Carrying a robot's wrist and its tilting drive, this link meets, measured from the wrist centre (x forward, y along the tilt axis, z up), a Ø90 gear ring ending at x −181 with twelve M3 on Ø84, a Ø22 cable tube on the same axis with three M3 on Ø40, a tilt gear at y 43 on a Ø45 bush with twelve M3 on Ø52, a Ø32 pivot at y −44.5 with four M3 on Ø42, and a motor plate at y 40.5 with M4 at x −118.5, z ±27. The motor is 40 mm square and 90 long; covers seat at y ±66.5 and an air port plate, 60 × 72, at z 61. The link also takes a lead clip, a plug bracket and a zero block on M3, an earth lug on M4, and notches for a 3 mm gauge blade at the zeros of twist and tilt. The wrist, 86 wide with 53 radius, tilts ±120° with a Ø73 housing whose front edge is 80 mm out; peaks are 39 Nm in twist and 37 Nm in tilt, and 400 are needed a year.

The wrist is held on both sides, so the link is a fork, with its motor across the root. Bays, pockets and bosses in one piece at 400 a year suit a sand casting in A356, machined on its seats.

The prongs stand 89 mm apart and leave 1.5 mm beside the wrist. On the gear side a 60 mm boss reaches in to y 43. On the other side a 6 mm floor holds the pivot.

At 120° of tilt the housing's edge swings to 71.6 mm behind the axis. A straight crotch at 72 mm would leave 0.4 mm, so it is bevelled back above and below.

The root is 123 mm high, and the outline narrows to a 50 mm radius at the tip. Both sides are open under their covers, so the motor and belt go in from the side and the leads can be reached.

The model, in CadQuery:

```python
"""Forearm."""

import math
import cadquery as cq

FOREARM = 435
ELBOW_FRONT = 127  # from the elbow's axis to its housing's front face
DRAFT = 1  # of the castings
STOCK = 2  # on cast faces that are machined
PLAY = 0.04  # on the diameter of a pilot
LEAD = 0.5  # lead-in chamfer
M3_PITCH = 0.5
M3_CLEARANCE = 3.4
DRILL_POINT = 0.3  # height of a 118 degree point, in diameters
BLADE = 3
BLADE_SEAT = 7


def ring(pcd, count, first=0):
    turns = [math.radians(first + 360 * k / count) for k in range(count)]
    return [(pcd / 2 * math.cos(t), pcd / 2 * math.sin(t)) for t in turns]


def grid(us, vs):
    return [(u, v) for u in us for v in vs]


def both(size, about=0):
    return about - size, about + size


def drill(face, spots, profile):
    """Tools for like holes. The profile (r, z) starts at the mouth, and the face looks out of the metal."""
    tool = cq.Workplane("XZ").polyline([(0, 0), *profile]).close().revolve(360, (0, 0), (0, 1)).val()
    return face.pushPoints(spots).eachpoint(lambda spot: tool.moved(spot), True)


def tapped(face, spots, depth):
    """Blind M3 threads, with what is drilled before the tap."""
    d, end = 3 - M3_PITCH, depth + 3 * M3_PITCH
    return drill(face, spots, [(1.5, 0), (1.5, -depth), (d / 2, -depth), (d / 2, -end), (0, -end - DRILL_POINT * d)])


def seat(face, d, depth):
    """A bore with a chamfer at the mouth."""
    return drill(face, [(0, 0)], [(d / 2 + LEAD, 0), (d / 2, -LEAD), (d / 2, -depth), (0, -depth)])


def belted(workplane, *circles):
    """The outline of a string round circles (u, v, radius), listed anticlockwise; a radius of 0 is a corner."""
    following = circles[1:] + circles[:1]
    runs = []
    for (u0, v0, r0), (u1, v1, r1) in zip(circles, following):
        normal = math.atan2(v1 - v0, u1 - u0) - math.acos((r0 - r1) / math.hypot(u1 - u0, v1 - v0))
        u, v = math.cos(normal), math.sin(normal)
        runs.append(((u0 + r0 * u, v0 + r0 * v), (u1 + r1 * u, v1 + r1 * v)))
    string = workplane.moveTo(*runs[0][0])
    for (_, b), (c, _), circle in zip(runs, runs[1:] + runs[:1], following):
        string = string.lineTo(*b)
        if circle[2]:
            string = string.tangentArcPoint(c, relative=False)
    return string.close()


def slab(x=(-300, 300), y=(-300, 300), z=(-300, 300)):
    return cq.Workplane(origin=(x[0], y[0], z[0])).box(x[1] - x[0], y[1] - y[0], z[1] - z[0], centered=False)


def on_y(y):
    """A workplane in (x, z) that looks along -y."""
    return cq.Workplane("XZ", origin=(0, y, 0))


def drafted(x, y, radius, height):
    """A rounded pad, drawn up from the parting plane with draft."""
    section = cq.Sketch().rect(x[1] - x[0], y[1] - y[0]).vertices().fillet(radius)
    return cq.Workplane(origin=(sum(x) / 2, sum(y) / 2, 0)).placeSketch(section).extrude(height, taper=DRAFT)


GEAR_OD, GEAR_PCD, GEAR_SCREWS = 90, 84, 12
SPLINE_PCD, SPLINE_SCREWS = 52, 12
MARK_SCREWS = [(u, 0) for u in both(9)]
EXTENSION_L = 123
SMALL_PLATE_PITCH = 54
J4_ZERO_R = 60
TUBE_PILOT = 22
TUBE_RING = ring(40, 3)  # (z, y)
ROOT_WALL = 9
FORE_ROOT = ELBOW_FRONT + EXTENSION_L + 1 - FOREARM
FORE_H, FORE_TIP_R, FORE_CREST = 63, 50, 52  # half height at x -200 (16 behind the root's face), radius of the prongs' ends, where the chamfer begins
FORE_SIDE, FORE_SIDE_H, FORE_SIDE_TIP = 66.5, 56, (-10, 0, 44)
FORE_GAP, FORE_GAP_X, FORE_BROW = 44.5, -72, (-100, 33)
FORE_COVER_REAR = -165
FORE_COVER_R = 12
FORE_COVER_SCREWS = [(x, side * z) for x, z in ((-155, 46), (-75, 41), (10, 32)) for side in (-1, 1)]
FORE_ROOM_X, FORE_FLOOR = (FORE_ROOT + 3 + ROOT_WALL, -80), 50.5
J5_FACE_Y = 43
J5_MOTOR_X = -118.5
J5_MOTOR_Y = 40.5
J5_BORE = 45
J5_BOSS_D = 60
J5_POSTS = grid((J5_MOTOR_X,), both(SMALL_PLATE_PITCH / 2))
J5_PIVOT_RING = ring(42, 4, 45)
PORT_X = (-172, -112)
PORT_HALF = 36
PORT_Z = 61
PORT_SCREWS = grid((PORT_X[0] + 5, PORT_X[1] - 5), both(PORT_HALF - 5))
FORE_MARK = (-146, -45, PORT_Z)
PRONG_PAD = (10, 53)  # round the notches for the tilt's zero: length, top
FORE_CLIP = (-52, 13)
FORE_EARTH = (-155, 33)
FORE_BRACKET_SCREWS = grid((-75,), both(7))
J5_SPLINE_RING = ring(SPLINE_PCD, SPLINE_SCREWS, 30)


def fore_outline(y, height, tip):
    return belted(on_y(y), tip, (-200, height, 0), (-200, -height, 0))


def fore_pocket(y0, y1):
    """The room under a cover, less the lands round the cover's screws."""
    land = 5
    half = FORE_SIDE_H - 1.5 - FORE_COVER_R
    x = FORE_COVER_REAR + FORE_COVER_R
    r = FORE_COVER_R - land
    tip = (*FORE_SIDE_TIP[:2], FORE_SIDE_TIP[2] - land)
    pocket = belted(on_y(y0), tip, (x, half, r), (x, -half, r)).extrude(y0 - y1)
    for x, z in FORE_COVER_SCREWS:
        pocket = pocket.cut(belted(on_y(y0), (x, z, 4), (x * 1.1 if x > 0 else x, z * 1.5, 9)).extrude(y0 - y1))
    return pocket


def fore_room(y0, y1):
    x0, x1 = FORE_ROOM_X
    points = [(x0, -54), (x1 - 24, -50), (x1, -28), (x1, 28), (x1 - 24, 50), (x0, 50)]
    return on_y(y0).polyline(points).close().extrude(y0 - y1)


# skin
crest, side = (FORE_H, (0, 0, FORE_TIP_R)), (FORE_SIDE_H, FORE_SIDE_TIP)
sections = [(-FORE_SIDE, side), (-FORE_CREST, crest), (FORE_CREST, crest), (FORE_SIDE, side)]
skin = cq.Workplane(obj=cq.Solid.makeLoft([fore_outline(y, *shape).val() for y, shape in sections], True))

prong_pad = drafted(both(PRONG_PAD[0] / 2 + 1), (30, FORE_CREST + 1), 2, PRONG_PAD[1] + 1).intersect(slab(z=(40, PRONG_PAD[1])))

brow = (
    cq.Workplane("XZ")
    .polyline([
        (FORE_GAP_X + 0.6, 0),
        (FORE_GAP_X, FORE_BROW[1]),
        (FORE_BROW[0] - 8, FORE_H + 6),
        (99, 99),
        (99, -99),
        (FORE_BROW[0] - 8, -FORE_H - 6),
        (FORE_GAP_X, -FORE_BROW[1]),
    ])
    .close()
    .extrude(60, both=True)
)
width = (
    cq.Workplane("YZ", origin=(-150, 0, 0))
    .polyline([
        (FORE_GAP, 0),
        (FORE_GAP + 1.8, 99),
        (-FORE_GAP - 1.8, 99),
        (-FORE_GAP, 0),
        (-FORE_GAP - 1.8, -99),
        (FORE_GAP + 1.8, -99),
    ])
    .close()
    .extrude(249)
)

forearm = (
    skin.union(prong_pad)
    .union(prong_pad.mirror("XZ"))
    .cut(brow.intersect(width))
    .union(drafted((PORT_X[0] - 2, PORT_X[1] + 2), (-FORE_CREST + 0.5, PORT_HALF + 2), 4, PORT_Z + STOCK))
    .union(on_y(J5_FACE_Y).circle(J5_BOSS_D / 2).extrude(J5_FACE_Y - FORE_GAP - 2))
    .cut(slab(x=(-300, FORE_ROOT)))
    .cut(slab(z=(PORT_Z, 99)))
)

# rooms
forearm = (
    forearm.cut(fore_room(1 - FORE_CREST, J5_MOTOR_Y - 8))
    .cut(fore_pocket(FORE_FLOOR + STOCK, 80))
    .cut(fore_pocket(-80, -FORE_FLOOR - STOCK))
    .cut(fore_pocket(-60, -40).intersect(fore_room(-70, -30)))
    .cut(fore_pocket(J5_MOTOR_Y + STOCK, 60).intersect(fore_room(30, 70)))
    .cut(slab((J5_MOTOR_X - 30, J5_MOTOR_X + 23), (20, 50), both(22)).edges("|Y").fillet(5))
    .cut(slab((PORT_X[0] + 11, PORT_X[1] - 8), both(24), (40, PORT_Z + 10)).edges("|Z").fillet(5))
    .cut(slab(both(26, J5_MOTOR_X), (J5_MOTOR_Y, 80), both(40)).edges("|Y").fillet(7))
)

# root
root_face = cq.Workplane("ZY", origin=(FORE_ROOT, 0, 0))
gear_face = cq.Workplane("ZY", origin=(FORE_ROOT + 3, 0, 0))
forearm = (
    forearm.cut(seat(root_face, GEAR_OD + PLAY, 3))
    .cut(tapped(gear_face, ring(GEAR_PCD, GEAR_SCREWS), 10))
    .cut(seat(gear_face, TUBE_PILOT + PLAY, ROOT_WALL))
    .cut(tapped(gear_face, TUBE_RING, 6))
)

# far side: bush, motor's posts, earth
bush_depth = FORE_FLOOR - J5_FACE_Y
forearm = (
    forearm.cut(on_y(FORE_FLOOR).circle(59 / 2).extrude(FORE_FLOOR - FORE_SIDE))
    .cut(seat(cq.Workplane("ZX", origin=(0, FORE_FLOOR, 0)), J5_BORE + PLAY, bush_depth))
    .cut(on_y(FORE_FLOOR).pushPoints(J5_SPLINE_RING).circle(M3_CLEARANCE / 2).extrude(bush_depth))
    .cut(on_y(J5_MOTOR_Y).pushPoints(J5_POSTS).circle(2).extrude(8))
    .cut(on_y(J5_MOTOR_Y + STOCK).pushPoints([FORE_EARTH]).circle(2).extrude(8 + STOCK))
)

# near side: pivot, clip, bracket
pivot_depth = FORE_FLOOR - FORE_GAP
near_floor = -FORE_FLOOR - STOCK
forearm = (
    forearm.cut(on_y(near_floor).circle(52 / 2).extrude(-STOCK))
    .cut(seat(on_y(-FORE_FLOOR), 32 + PLAY, pivot_depth))
    .cut(on_y(-FORE_FLOOR).pushPoints(J5_PIVOT_RING).circle(1.5).extrude(-pivot_depth))
    .cut(on_y(near_floor).pushPoints([FORE_CLIP]).circle(1.5).extrude(-pivot_depth - STOCK))
    .cut(tapped(on_y(near_floor), FORE_BRACKET_SCREWS, 6))
)

# covers, ports and mark
cover_screws = tapped(on_y(-FORE_SIDE), FORE_COVER_SCREWS, 6)
forearm = (
    forearm.cut(cover_screws)
    .cut(cover_screws.mirror("XZ"))
    .cut(cq.Workplane(origin=(0, 0, PORT_Z)).pushPoints(PORT_SCREWS).circle(2).extrude(-11))
    .cut(tapped(cq.Workplane(origin=FORE_MARK), MARK_SCREWS, 6))
)

# zero marks: slots for the gauge blade, that run out of the metal
root_notch = (
    cq.Workplane(origin=(FORE_ROOT + BLADE_SEAT - BLADE / 2 - 4, 0, J4_ZERO_R - BLADE / 2))
    .slot2D(8 + BLADE, BLADE)
    .extrude(PORT_Z - J4_ZERO_R + BLADE / 2 + 1)
)
prong_notches = (
    cq.Workplane(origin=(0, 0, PRONG_PAD[1] - 3))
    .pushPoints([(0, y) for y in both(FORE_GAP - 3 + 7)])
    .slot2D(14 + BLADE, BLADE, 90)
    .extrude(4)
)
forearm = forearm.cut(root_notch).cut(prong_notches)

result = forearm
```
